This plate closes the top of a six-armed drone and carries 1.2 kg of battery and camera, held by 20 mm straps that run fore and aft. From the plate's centre, with the nose at 0°, the arms lie at 30°, 90° and so on every 60°; each offers four M2.5 threads, at 104.5 mm out and 12 mm to either side, and at 84.5 mm out and 8.5 mm to either side. A ridge on each arm starts 110.4 mm out, and full thrust makes each arm push inward with 46 N. A GPS mast base needs an M2.5 screw at 60.5 mm aft and 29 mm left, and a 2.4 mm peg 8 mm from it toward 135°; a lamp is taped underneath, 64 to 76 mm aft and 22 mm wide. Leads below should stay visible, and 20,000 plates are needed a year.

The plate has to spread strap loads to 24 screws and must not short the wiring below it. Glass laminate, FR4, does both at 1.6 mm. It is drilled and routed like a circuit board, so the outline costs no tool. Treated as a solid disc of 20 GPa clamped at the inner screws, it sags about 0.24 mm under the payload's 12 N at rest; the openings add to that.

Six lobes reach 110 mm, 0.4 mm short of the arm ridges. Outside the outer 2.7 mm screw holes 2.1 mm of laminate remains. Concave corners of 22 mm radius join the lobes to the straight edges between them.

Eight slots of 22 × 5 mm take the straps. Six windows show the leads and save mass. They end 63.5 mm from the centre, which leaves the rear strip whole for the lamp's tape. Two more 2.7 mm holes take the mast base's screw and peg.

CAD program (FreeCAD, mm):

```python
"""Top plate."""

import math

import FreeCAD as App
import Part
from FreeCAD import Vector

ROTORS = 6
ARM_STEP = 360 / ROTORS
ARM_BEARINGS = [ARM_STEP * k - ARM_STEP / 2 for k in range(ROTORS)]  # from the nose: front right first, then round to the left
LOBE_R = 110
TOP_PLATE_T = 1.6
BAY_R = 22  # concave corners between the lobes
TOP_LOBE = (15, 17.5, 78)  # half width at the tip and at the shoulder; centre to the edge between two lobes
FRAME_HOLE_D = 2.7
TOP_SCREWS = [(x, side * y) for x, y in ((104.5, 12), (84.5, 8.5)) for side in (-1, 1)]
WINDOW_IN, WINDOW_OUT = (48, 13), (63.5, 27)  # distance from the centre and half width, before rounding
STRAP_SLOTS = [(19, 21, 22), (34, 17, 22)]  # along the nose, across, length
STRAP_SLOT_W = 5
MAST_AT, MAST_TURN = (-60.5, 29), 135
MAST_TOE_R = 8

Z_AXIS = Vector(0, 0, 1)


def mirrored(points):
    """A half outline above the x axis, closed by its mirror image; anticlockwise."""
    return [Vector(x, -y, 0) for x, y in points] + [Vector(x, y, 0) for x, y in points[::-1]]


def rounded_polygon(points, radii):
    """A polygon with a radius for each corner."""
    arcs = []
    for i, (point, r) in enumerate(zip(points, radii)):
        back = (points[i - 1] - point).normalize()
        ahead = (points[(i + 1) % len(points)] - point).normalize()
        half_angle = back.getAngle(ahead) / 2
        setback = r / math.tan(half_angle)
        middle = point + (back + ahead).normalize() * (r / math.sin(half_angle) - r)
        arcs.append((point + back * setback, middle, point + ahead * setback))
    edges = []
    for i, (start, middle, end) in enumerate(arcs):
        edges.append(Part.LineSegment(arcs[i - 1][2], start).toShape())
        edges.append(Part.Arc(start, middle, end).toShape())
    return Part.Face(Part.Wire(edges))


def star(tip_half, shoulder_half, bay):
    """Outline of a plate: six lobes, with a straight edge and two concave corners between each pair."""
    half_step = math.radians(ARM_STEP / 2)
    shoulder_x = (bay - shoulder_half * math.sin(half_step)) / math.cos(half_step)
    lobe = mirrored([(shoulder_x, shoulder_half), (LOBE_R, tip_half)])
    corners = [App.Rotation(Z_AXIS, a).multVec(p) for a in ARM_BEARINGS for p in lobe]
    return rounded_polygon(corners, [BAY_R, 1, 1, BAY_R] * ROTORS)


def strap_slot(x, y, length):
    """A slot across the plate, centred on x, y."""
    r = STRAP_SLOT_W / 2
    low, high = y - length / 2 + r, y + length / 2 - r
    edges = [
        Part.LineSegment(Vector(x + r, low, 0), Vector(x + r, high, 0)).toShape(),
        Part.Arc(Vector(x + r, high, 0), Vector(x, high + r, 0), Vector(x - r, high, 0)).toShape(),
        Part.LineSegment(Vector(x - r, high, 0), Vector(x - r, low, 0)).toShape(),
        Part.Arc(Vector(x - r, low, 0), Vector(x, low - r, 0), Vector(x + r, low, 0)).toShape(),
    ]
    return Part.Face(Part.Wire(edges)).extrude(Vector(0, 0, TOP_PLATE_T))


plate = star(*TOP_LOBE).extrude(Vector(0, 0, TOP_PLATE_T))

window = rounded_polygon(mirrored([WINDOW_IN, WINDOW_OUT]), [12, 3.5, 3.5, 12]).extrude(Vector(0, 0, TOP_PLATE_T))
cutters = [window.rotated(Vector(0, 0, 0), Z_AXIS, ARM_STEP * k) for k in range(ROTORS)]

for along, across, length in STRAP_SLOTS:
    for x in (-along, along):
        for y in (-across, across):
            cutters.append(strap_slot(x, y, length))

holes = [App.Rotation(Z_AXIS, a).multVec(Vector(x, y, 0)) for a in ARM_BEARINGS for x, y in TOP_SCREWS]
mast = Vector(MAST_AT[0], MAST_AT[1], 0)
holes += [mast, mast + App.Rotation(Z_AXIS, MAST_TURN).multVec(Vector(MAST_TOE_R, 0, 0))]  # under the mast base, for its screw and its peg
cutters += [Part.makeCylinder(FRAME_HOLE_D / 2, TOP_PLATE_T, p) for p in holes]

result = plate.cut(cutters)
Part.show(result)
```
